This flange closes a screw compressor's rotor housing, carries the rotors' delivery-end bearings and leads out air and oil at 100 °C, 14 bar at worst.

Datum: male axis at the joint; x into the housing, y back, z up. Female axis: y = -63. Angles run from y toward z.

- Housing: M8 on radius 66 (±30°, ±90°) and 60 about the female axis (90, 135, 182, 280°); 6 mm dowels likewise at -60° and 158°. Rotor tips clear it by 0.06 mm, rotor ends clear the flange by 0.05 mm.
- Shaft necks: 32 and 27 mm.
- Bearings, from x = -12 outward: a roller bearing, a 0.5 mm shim and two thrust bearings; 52 x 15 mm each, female 47 x 14.
- Cover at x = -61: six M6.
- Oil galleries: 5 mm, y = 49 and -106.
- Delivery pipe: G3/4 at (-22, -156, -38), facing -y.
- Temperature probe: G1/4, in the outlet.

400 a year.

The flange places both rotors, so accuracy matters more than strength. It is sand-cast grey iron, stress relieved. Bearing seats, necks and dowel holes are bored in one set-up off the finished joint face, which holds the rotors centred in their 0.06 mm.

- **Joint metal to metal.** The seal is a cord in a groove 1.9 mm deep. A gasket there would hold the housing off by its own thickness, and air would leak back past the rotor tips at its edge. The 0.05 mm end gap would stay, as the thrust bearings set it from this flange.
- **Screws.** Inside the cord, 14 bar acts on about 15,300 mm²: 21 kN, or 2.7 kN for each of the eight M8. The plate under them is 16 mm thick.
- **Relieved seats.** Round the thrust bearings the bore is 1 mm wider than they are, so the rollers alone take the radial load.
- **Necks 32.3 and 27.3 mm.** Oil seals the 0.15 mm gap round each shaft.
- **Outlet.** A port 7 mm deep in the joint face leads to an 18 mm throat and on to the pipe. The probe stands in this stream.

The model, in build123d:

```python
"""Discharge flange."""

from collections import namedtuple
from math import acos, cos, degrees, radians, sin, tan
from build123d import *

X, Y, Z, ORIGIN = Vector(1, 0, 0), Vector(0, 1, 0), Vector(0, 0, 1), Vector(0, 0, 0)
G18 = (9.73, 0.907)
G14 = (13.16, 1.337)
G38 = (16.66, 1.337)
G12 = (20.96, 1.814)
G34 = (26.44, 1.814)
M4 = (4, 0.7)
M6 = (6, 1)
M8 = (8, 1.25)
M10 = (10, 1.5)
M24F = (24, 1.5)
M36F = (36, 1.5)
UNF34 = (19.05, 1.588)
CLEAR = {4: 4.5, 6: 6.6, 8: 9, 10: 11, 12: 14}
CORE = {M4: 3.3, M6: 5, M8: 6.8, M10: 8.5, M24F: 22.5, M36F: 34.5, UNF34: 17.5, G18: 8.8, G14: 11.8, G38: 15.25, G12: 19.25, G34: 24.75}  # tapping drills
PORT_L = {G18: 9, G14: 13, G38: 13, G12: 15, G34: 17}  # ISO 1179
LEAD_IN = 0.8  # chamfer at the mouths of the bearing seats
DRAFT, STOCK, CAST_R = tan(radians(1.2)), 3, 3  # sand castings: slope from the parting, machining allowance, fillets
CENTRES = 63
MALE_LOBES = 4
FEMALE_LOBES = 5
MALE_PITCH_R = CENTRES * MALE_LOBES / (MALE_LOBES + FEMALE_LOBES)
FEMALE_PITCH_R = CENTRES - MALE_PITCH_R
ADDENDUM = 14.5
DEDENDUM = 1.5
FEMALE = Vector(0, -CENTRES, 0)
MALE_BEARING, FEMALE_BEARING = (25, 52, 15), (20, 47, 14)  # NU205 and 7205; NU204 and 7204
ROTOR_LINES = [(ORIGIN, 2 * (MALE_PITCH_R + ADDENDUM), MALE_BEARING), (FEMALE, 2 * (FEMALE_PITCH_R + DEDENDUM), FEMALE_BEARING)]
NECK, RACE, NECK_GAP = 7, 8, 0.3  # on the diameter: shoulders of shaft and housing, oil-sealed gap at the discharge end
SHIM_T, THRUST_RELIEF = 0.5, 1  # the seat is this much wider round the pair, so the rollers alone take the radial load
OUTLET_SEAT = -12
FLANGE_L = 61
FLANGE_T = 16
FLANGE_R = 76
COVER_R = 56
CORD_R = 55.5
GALLERY_R = 49
TWIN_STEP = (ROTOR_LINES[0][1] - ROTOR_LINES[1][1]) / 2  # each radius is this much less about the female axis
GALLERIES = [(GALLERY_R, 0), (TWIN_STEP - GALLERY_R - CENTRES, 0)]
GALLERY_D = 5
CORD_GROOVE = (3.4, 1.9)  # width and depth, for a cord of 2.5
DISCHARGE = Vector(-22, -156, -38)
DISCHARGE_PORT = [(-29, -3), (-36.5, -25), (-44, 3), (-55, -22), (-45, -31), (-16, -25)]
DISCHARGE_PORT_R, DISCHARGE_PORT_DEPTH, THROAT, THROAT_D = 3.2, 7, Vector(0, -36, -31), 18
PROBE = Vector(-46, -124, DISCHARGE.Z)
PROBE_BOSS = 22


def around(r, male_angles, female_angles):
    """Places (y, z) on the air end's outline of this radius."""
    return [(y + (r - step) * cos(radians(a)), (r - step) * sin(radians(a))) for y, step, angles in ((0, 0, male_angles), (-CENTRES, TWIN_STEP, female_angles)) for a in angles]


FLANGE_SCREWS, DOWELS = around(66, (-90, -30, 30, 90), (90, 135, 182, 280)), around(66, (-60,), (158,))
COVER_SCREWS = around(47, (-115, -38, 38, 115), (148, 212))


def seat(at, way=Z, across=None):
    """The place whose z axis points along way, and whose x axis along across."""
    way = Vector(way)
    return Location(Plane(origin=at, z_dir=way, x_dir=across or (Y if abs(way.X) > 0.5 else X - way * way.X)))


def turned(profile, at=ORIGIN, way=Z, mode=Mode.ADD, rounded=()):
    """A profile of (radius, height), revolved about an axis; the corners with the numbers in rounded get a casting's radius."""
    with BuildSketch(Plane(seat(at, way) * Plane.XZ.location)) as half:
        Polygon(*profile, align=None)
        for k in rounded:
            fillet(half.vertices().sort_by_distance(profile[k])[0], CAST_R)
    revolve(half.sketch, Axis(at, way), mode=mode)


def stepped(start, *steps, bore=0):
    """The profile of a stepped round: each step is (diameter, height at which it ends)."""
    profile = [(bore / 2, start)]
    for d, end in steps:
        profile += [(d / 2, start), (d / 2, end)]
        start = end
    return profile + [(bore / 2, start)]


def lead_in(size, *circles, way=Z):
    """Chamfers the round edges at these (diameter, height along way)."""
    chamfer([edge for edge in edges().filter_by(GeomType.CIRCLE)
             if any(abs(2 * edge.radius - d) + abs(edge.arc_center.dot(way) - height) < 0.001 for d, height in circles)], size)


Holes = namedtuple("Holes", "places way steps pointed")


def holes(at, way, *steps, pointed=False):
    """Like holes at a point or a list of points; each step is (diameter or thread, depth from the mouth)."""
    return Holes([Vector(p) for p in (at if isinstance(at, list) else [at])], way, steps, pointed)


def tapped(at, way, thread, depth, *steps, pointed=True):
    """Holes that begin with a thread, under which the tapping drill runs on."""
    return holes(at, way, (thread, depth), (CORE[thread], depth + round(1.5 * thread[1] + 1.2)), *steps, pointed=pointed)


def port(at, way, thread, *steps):
    return tapped(at, way, thread, PORT_L[thread], *steps)


def drilled(table):
    """Cuts the holes of a table."""
    for places, way, steps, pointed in table.values():
        profile = stepped(0, *((size[0] if isinstance(size, tuple) else size, depth) for size, depth in steps))
        r, depth = profile[-2]
        with Locations(*[seat(p, way) for p in places]):
            add(round_part([*profile[:-1], (0, depth + 0.6 * r * pointed)]), mode=Mode.SUBTRACT)


def faced(at, way):
    """Machines off all that lies beyond a plane."""
    split(bisect_by=Plane(seat(at, way)), keep=Keep.BOTTOM)


def cast_boss(d, at, way, length):
    """A round boss with draft and stock on its face, from that face back into the casting."""
    turned([(0, -STOCK), (d / 2, -STOCK), (d / 2 + 2 * DRAFT * length, length), (0, length)], at, way)


def blend(r=CAST_R):
    """Fillets the seam that the last feature has made."""
    fillet(edges(Select.NEW), r)


def tangent_outline(circles, plane=Plane.XY):
    """Circles along the x axis, as (place, radius) from right to left, and their common tangents."""
    leans = [degrees(acos((r1 - r0) / (x0 - x1))) for (x0, r0), (x1, r1) in zip(circles, circles[1:])]
    angles = [-leans[0], *leans, *(360 - lean for lean in leans[::-1])]
    with BuildSketch(plane) as outline:
        with BuildLine():
            arcs = [CenterArc((x, 0), r, start, end - start) for (x, r), start, end in zip(circles + circles[-2:0:-1], angles, angles[1:])]
            for before, after in zip(arcs, arcs[1:] + arcs):
                Line(before @ 1, after @ 0)
        make_face()
    return outline.sketch


def air_end_outline(r, plane=Plane.XY):
    return tangent_outline([(0, r), (FEMALE.Y, r - TWIN_STEP)], plane)


def twin(*sections):
    """A body round both rotors, through outlines at these (radius, x)."""
    loft([air_end_outline(r, Plane.YZ.offset(x)).face() for r, x in sections], ruled=True)


def on_face(x, places):
    return [Vector(x, y, z) for y, z in places]


FLANGE_HOLES = {
    "flange screws": holes(on_face(-FLANGE_T - 5, FLANGE_SCREWS), X, (14, 5), (CLEAR[8], FLANGE_T + 5), pointed=True),
    "dowels": holes(on_face(-FLANGE_T - 2, DOWELS), X, (6.02, FLANGE_T + 2), pointed=True),
    "cover screws": tapped(on_face(-FLANGE_L, COVER_SCREWS), X, M6, 14.5),
    **{f"oil galleries, {side} side": holes(on_face(x, GALLERIES), way, (GALLERY_D, FLANGE_L / 2 + 1), pointed=True) for side, x, way in (("joint", 0, -X), ("cover", -FLANGE_L, X))},
    "probe port": holes(PROBE - X * STOCK, X, (PROBE_BOSS + 3, STOCK), (G14, STOCK + PORT_L[G14]), (CORE[G14], DISCHARGE.X - PROBE.X), pointed=True),
    "discharge port": port(DISCHARGE, Y, G34, (THROAT_D, THROAT.Y - DISCHARGE.Y + 6)),
    "discharge throat": holes(THROAT, -X, (THROAT_D, 6 - DISCHARGE.X), pointed=True),
}


def flange_casting():
    """The joint face, with its stock, lies on the parting."""
    front, back, end, boss_r = 3 * STOCK, -FLANGE_T - 2, -FLANGE_L - STOCK, 19
    with BuildPart() as casting:
        twin((FLANGE_R + DRAFT * (front - back), front), (FLANGE_R, back))
        fillet(casting.edges().group_by(Axis.X)[0], CAST_R)
        twin((COVER_R + DRAFT * (back - end), back), (COVER_R, end))
        fillet(casting.faces().filter_by(Plane.YZ).sort_by(Axis.X)[1].inner_wires()[0].edges(), CAST_R + 1)
        for y, r in ((DISCHARGE.Y - 2 * STOCK, boss_r), (-CENTRES - 16, boss_r), (-CENTRES + 2, 9)):
            with BuildSketch(Plane(seat((DISCHARGE.X, y, DISCHARGE.Z), Y))):
                with BuildLine():
                    flank = Polyline((0, -r), (front - DISCHARGE.X, -r - 1), (front - DISCHARGE.X, r + 1), (0, r))
                    TangentArc(flank @ 1, flank @ 0, tangent=flank % 1)
                make_face()
        loft(ruled=True)
        fillet(edges(Select.NEW).filter_by_position(Axis.X, end, 2 * STOCK), CAST_R - 0.5)
        cast_boss(PROBE_BOSS, PROBE, X, DISCHARGE.X - PROBE.X)
        blend()
        faced(X * STOCK, X)
        faced(DISCHARGE - Y * STOCK, Vector(-DRAFT, -1, 0).normalized())
    return casting.part


def round_part(profile, rounded=()):
    with BuildPart() as part:
        turned(profile, rounded=rounded)
    return part.part


groove_w, groove_depth = CORD_GROOVE
with BuildPart() as flange:
    add(flange_casting())
    for at, way in ((ORIGIN, X), (-X * FLANGE_L, -X), (DISCHARGE, -Y)):
        faced(at, way)
    with BuildSketch(Plane.YZ):
        add(air_end_outline(CORD_R + groove_w / 2))
        add(air_end_outline(CORD_R - groove_w / 2), mode=Mode.SUBTRACT)
    extrude(amount=groove_depth, dir=-X, mode=Mode.SUBTRACT)
    with BuildSketch(Plane.YZ) as outline:
        Polygon(*DISCHARGE_PORT, align=None)
        fillet(outline.vertices(), DISCHARGE_PORT_R)
    extrude(amount=DISCHARGE_PORT_DEPTH, dir=-X, mode=Mode.SUBTRACT)
    for at, _, (bore, outside, width) in ROTOR_LINES:
        turned(stepped(-FLANGE_L, (outside + THRUST_RELIEF, OUTLET_SEAT - width - SHIM_T), (outside, OUTLET_SEAT), (outside - RACE, OUTLET_SEAT + 1), (bore + NECK + NECK_GAP, 0)),
               at, X, Mode.SUBTRACT)
        lead_in(LEAD_IN, (outside + THRUST_RELIEF, -FLANGE_L), way=X)
    drilled(FLANGE_HOLES)

result = flange.part
```
